A gantry's horizontal beam must be joined to the top of its left column. Take x outward from the beam's end, y up from its mid-height and z forward from its web. The beam is 98 mm high, from z -59 to 41, with a front cover bowed out 5 mm more. It has M5 ports at y ±40.5, z -5 and -37; the cover has M3 ports at y ±14, z 42. The column below is 35 mm wide and 100 deep, hollow from x 6 to 31.5 and z -54 to 36, with M6 ports at x 17.5, z -49 and 31. Motor and sensor cables rise out of the column and turn into the beam behind its web. Two M4 screws at y ±5.5, z 19.5 tension a belt inside the beam and pull 125 N each; they must be reached from outside. An end-stop hit puts 500 N and 170 N m through the corner. Yearly need: 150.

The corner moment asks for a stiff, solid joint, and the cables ask for a hollow one. I mill the piece from a 6061-T6 block, 35 mm wide like the column, with a single pocket where the cables turn. The outside continues the beam's section, bowed front included.

The pocket is 64 mm high, 44 deep front to back and 28 into the block, which leaves a 7 mm outer wall. An 18 mm hole from below leads into it.

The column's M6 screws drop down 80 mm deep counterbores from the top. With 18 mm left under the head, a 30 mm screw has 12 mm of thread in the column. They stand 17.5 mm from the edge, so 170 N m would tip the block over it if each clamped with only 170 / 0.0175 / 2 = 4.9 kN. An edge lifts sooner. On the column's hollow end (1,425 mm², 227,000 mm⁴) it does so once the centre of pressure moves 8.3 mm from the screws, so each must clamp with 170 / 0.0083 / 2 = 10.2 kN. An 8.8 screw gives about 10 kN at 10 N m, which is just short. I therefore use 12.9 screws at 12 N m, which give about 12 kN, and the joint stays shut.

M5 heads are sunk 6 mm and the belt screws 11 mm, all open to a key from the left.

CAD program (CadQuery, mm):

```python
"""Left end block. Here x runs to the right along the beam, so outward is -x."""

import cadquery as cq

CLEAR = {3: 3.4, 4: 4.5, 5: 5.5, 6: 6.6}
COUNTERBORE = {3: 6.2, 4: 8, 5: 9.5, 6: 11}
BED_W = 98
BED_LIP = 41
BED_REAR = 59
BED_PORTS = [(z, y) for y in (-40.5, 40.5) for z in (-5, -37)]
BELT_Z = 19.5
JACK_Y, JACK_SEAT = 5.5, 24
BED_CABLE_D = 18
BED_CABLE_Z = -21
COVER_W = 78
COVER_BOW = 5
COVER_PORTS = [(BED_LIP + 1, y) for y in (-14, 14)]
COLUMN_W = 35
COLUMN_PORT = 40
END_POCKET, END_POCKET_Z, END_BOLT_SEAT, END_SCREW_SEAT = (44, 64, 28), -17, 18, 29

JACK_SCREWS = [(BELT_Z, y) for y in (-JACK_Y, JACK_Y)]

OUTSIDE = cq.Workplane("ZY", origin=(-COLUMN_W, 0, 0))  # points are (z, y)
REAR = cq.Workplane("ZX", origin=(0, BED_W / 2, 0))  # points are (z, x)
FRONT = cq.Workplane("XZ", origin=(0, -BED_W / 2, 0))  # points are (x, z)


def counterbore(body, face, points, size, thick, seat):
    """Holes for cap screws through thick, with seat left under the head."""
    return (
        body.copyWorkplane(face)
        .pushPoints(points)
        .cboreHole(CLEAR[size], COUNTERBORE[size], thick - seat)
    )


def end_block():
    """Joins beam and column; in the beam's axes, with its inner face on x = 0."""
    middle = (BED_LIP - BED_REAR) / 2
    pocket = (
        cq.Workplane("YZ", origin=(0, 0, END_POCKET_Z))
        .rect(END_POCKET[1], END_POCKET[0])
        .extrude(-END_POCKET[2])
        .edges("|X")
        .fillet(8)
    )
    body = (
        cq.Workplane("YZ")
        .moveTo(-COVER_W / 2, BED_LIP)
        .threePointArc((0, BED_LIP + COVER_BOW), (COVER_W / 2, BED_LIP))
        .lineTo(BED_W / 2, BED_LIP)
        .lineTo(BED_W / 2, -BED_REAR)
        .lineTo(-BED_W / 2, -BED_REAR)
        .lineTo(-BED_W / 2, BED_LIP)
        .close()
        .extrude(-COLUMN_W)
        .cut(pocket)
    )
    body = counterbore(body, OUTSIDE, BED_PORTS, 5, COLUMN_W, END_SCREW_SEAT)
    body = body.copyWorkplane(OUTSIDE).pushPoints(COVER_PORTS).hole(CLEAR[3])
    column_ports = [(middle + z, -COLUMN_W / 2) for z in (-COLUMN_PORT, COLUMN_PORT)]
    body = counterbore(body, REAR, column_ports, 6, BED_W, END_BOLT_SEAT)
    return (
        body.copyWorkplane(FRONT)
        .pushPoints([(-16, BED_CABLE_Z)])
        .hole(BED_CABLE_D, (BED_W - END_POCKET[1]) / 2 + 4)
    )


result = counterbore(end_block(), OUTSIDE, JACK_SCREWS, 4, COLUMN_W, JACK_SEAT)
```
